Background: a ring that joins a servo motor to the strain wave reducer of a robot's shoulder joint. It is clamped between the reducer and the arm's web. Datum: the reducer's input face and axis.
- Reducer: 160 across, bore 104. Eight M8 screws on 144, the first at 22.5°, and a 6 mm pin on 144 at 0°.
- Motor: pilot 70, four M5 on 90 at 45°, body 80 square. Its 35 mm shaft must end 21 mm inside the reducer, and has its own seal in the motor.
- Arm: the web has a seat for the ring, 160 across and 5 deep, round a 120 hole.
- Cable drum on the motor side: two M4 on 100, at 0° and 180°.
- Grease pipe, M6, at radius 48 and 270°, feeding the reducer.
- Joint peak 738 N m passes through the clamped faces.
- No grease may reach the motor or the arm. 300 a year.

The motor's shaft fixes the thickness: 35 − 21 = 14 mm. All the fits are round and share one axis, so the ring is turned, then drilled. In 6061 it weighs about 0.7 kg; steel would be three times that.

The torque asks 738 / 0.072 / 8 = 1.3 kN of grip at each M8, which friction under a tightened screw supplies.

An 8 mm spigot centres the ring in the reducer and carries an O-ring. A second O-ring lies in the motor face, just outside the pilot. Inside the bore, the motor's own shaft seal keeps the grease out. Motor and drum threads are blind, so they can't leak. The grease pipe's thread is open to the reducer, so the pipe goes in with thread locker, which seals it. The M6 grease thread stops at 8 mm and goes on as a 2.5 mm hole, because at full size it would break into the spigot's O-ring groove.

The model, in CadQuery:

```python
"""J2 adapter."""

import cadquery as cq

LEAD_IN = 0.5
PLAY, WIDE_PLAY = 0.04, 0.14  # on the diameter: turned and bored pilots, milled pilots
PITCH = {3: 0.5, 4: 0.7, 5: 0.8, 6: 1, 8: 1.25, 10: 1.5, 12: 1.75, 24: 1.5}
CLEAR = {3: 3.4, 4: 4.5, 5: 5.5, 6: 6.6, 8: 9, 10: 11, 12: 14}
# bolts: circle, count, size, start
SERVO_80_PILOT, SERVO_80_BOLTS = 70, (90, 4, 5, 45)
J2_GEAR_OUTSIDE, J2_GEAR_BORE = 160, 104
J2_GEAR_BOLTS, J2_GEAR_PIN = (144, 8, 8, 22.5), (144, 1, 6, 0)
CAP_SPIGOT = 8
O_RING = 1.5
J2_ADAPTER = 14
O_RING_WIDTH, O_RING_DEPTH, O_RING_SUNK, O_RING_AT = 2, 1.1, 1.25, 5.5
FACE_RING = {"J2 motor": 73}  # bores of the O-rings that lie in a face
DRUM_BOLTS = (100, 2, 4, 0)
J2_GREASE = (96, 1, 6, 270)


def ring(bolts):
    circle, count, _, start = bolts
    return cq.Workplane("XY", origin=(0, 0, J2_ADAPTER)).polarArray(circle / 2, start, 360, count)


def drilled(bolts, diameter, depth):
    return ring(bolts).circle(diameter / 2).extrude(-depth)


def tapped(bolts, depth):
    size = bolts[2]
    r, pitch = size / 2, PITCH[size]
    pilot, end = r - pitch / 2, depth + 2 * pitch
    tool = (
        cq.Workplane("XZ")
        .polyline([(0, 0), (r, 0), (r, -depth), (pilot, -depth), (pilot, -end), (0, -end - 0.6 * pilot)])
        .close()
        .revolve(360, (0, 0, 0), (0, 1, 0))
        .val()
    )
    return ring(bolts).eachpoint(lambda loc: tool.moved(loc), useLocalCoordinates=True)


spigot, bore, outside = (J2_GEAR_BORE - PLAY) / 2, SERVO_80_PILOT / 2, (J2_GEAR_OUTSIDE - WIDE_PLAY) / 2

# flange and spigot, with a chamfer on each square outside corner
part = (
    cq.Workplane("XZ")
    .polyline([
        (bore, -CAP_SPIGOT + LEAD_IN),
        (bore + LEAD_IN, -CAP_SPIGOT),
        (spigot - LEAD_IN, -CAP_SPIGOT),
        (spigot, -CAP_SPIGOT + LEAD_IN),
        (spigot, 0),
        (outside - LEAD_IN, 0),
        (outside, LEAD_IN),
        (outside, J2_ADAPTER - LEAD_IN),
        (outside - LEAD_IN, J2_ADAPTER),
        (bore + LEAD_IN, J2_ADAPTER),
        (bore, J2_ADAPTER - LEAD_IN),
    ])
    .close()
    .revolve(360, (0, 0, 0), (0, 1, 0))
)

# O-ring groove round the spigot
root = J2_GEAR_BORE / 2 - O_RING_SUNK
part = part.cut(
    cq.Workplane("XY", origin=(0, 0, -O_RING_AT - O_RING_WIDTH / 2))
    .circle(root + 3)
    .circle(root)
    .extrude(O_RING_WIDTH)
)

# bolt holes, motor screws and drum screws
part = part.cut(drilled(J2_GEAR_BOLTS, CLEAR[J2_GEAR_BOLTS[2]], J2_ADAPTER))
part = part.cut(tapped(SERVO_80_BOLTS, 11))
part = part.cut(tapped(DRUM_BOLTS, 9))

# grease hole: near the O-ring the thread is short, and a narrow way goes on
part = part.cut(tapped(J2_GREASE, 8))
part = part.cut(drilled(J2_GREASE, 2.5, J2_ADAPTER + CAP_SPIGOT))

# O-ring groove in the motor face
groove = (FACE_RING["J2 motor"] + O_RING) / 2
part = part.cut(
    cq.Workplane("XY", origin=(0, 0, J2_ADAPTER))
    .circle(groove + O_RING_WIDTH / 2)
    .circle(groove - O_RING_WIDTH / 2)
    .extrude(-O_RING_DEPTH)
)

# dowel hole
part = part.cut(drilled(J2_GEAR_PIN, J2_GEAR_PIN[2], J2_ADAPTER))

result = part
```
